On top of a robot's inner arm is a round opening that gives access to the shoulder's screws. Design its lid.

Measure down from the arm's top face. The opening is bored to 100 mm, 7 mm deep, with a 0.5 mm chamfer at the mouth. At the bottom of the bore a ledge runs inward to about 94 mm. The screw heads reach up to 4 mm below the top face, within a circle of 42 mm. The space underneath is vented.

The lid should lie flush, keep dust out and show no fasteners. Service staff take it off perhaps once a year and mustn't scratch the painted arm. Someone may lean on it with 200 N. It turns with the arm about its own centre. Quantity: 1,000 a year.

With no fasteners in sight, a rubber ring has to hold the lid as well as seal it. The rim is 99.8 mm across and 7 mm deep, so it stands on the ledge and the top comes flush. A groove halfway down the rim has a root of 97.7 mm. A 1.5 mm O-ring in it is squeezed to 1.15 mm, or by 23 percent. A suction cup on the smooth top draws the lid out.

The top is 2.5 mm thick, which leaves 1.5 mm over the screw heads. If 200 N press on its middle and the rim gives no stiffness at all, it sinks by about 0.2 mm. The rim is 3 mm wide, so almost 2 mm remain behind the groove.

I turn it from 6061 bar. A lathe makes rim, groove and lead-in chamfer concentric, and 1,000 a year don't call for a casting tool. It is painted like the arm.

The model, in CadQuery:

```python
"""Shoulder cap, drawn upside down: its smooth top is at z = 0, flush with the arm's top face, and z runs down into the opening."""

import cadquery as cq


class Seat:
    """A round recess, milled or bored from its mouth to its floor."""
    def __init__(self, d, mouth, floor):
        self.d, self.mouth, self.floor = d, mouth, floor


LEAD = 0.5  # lead-in chamfer
CORD_DEPTH = 1.15
CORD_WIDTH = 2
BOSS_TOP = 206
CAP_PLAY, CAP_RIM = 0.2, 3  # an O-ring holds each cap, and a suction cup draws it out
SHOULDER_CAP, SHOULDER_CAP_T = Seat(100, BOSS_TOP, BOSS_TOP - 7), 2.5


def spun(profile):
    """The solid of a half section, given as (radius, z)."""
    return cq.Workplane("XZ").polyline(profile).close().revolve(360, (0, 0, 0), (0, 1, 0))


def cap_groove(seat):
    """The diameter of its root, and the heights of its two sides."""
    middle = abs(seat.floor - seat.mouth) / 2
    return seat.d - 2 * CORD_DEPTH, middle - CORD_WIDTH / 2, middle + CORD_WIDTH / 2


def cap_section(seat, thickness):
    r, rim, (root, low, high) = (seat.d - CAP_PLAY) / 2, abs(seat.floor - seat.mouth), cap_groove(seat)
    return [(0, 0), (r - 0.3, 0), (r, 0.3), (r, low), (root / 2, low), (root / 2, high), (r, high), (r, rim - LEAD), (r - LEAD, rim),
            (r - CAP_RIM, rim), (r - CAP_RIM, thickness), (0, thickness)]


seat = SHOULDER_CAP
thickness = SHOULDER_CAP_T

result = spun(cap_section(seat, thickness))
```
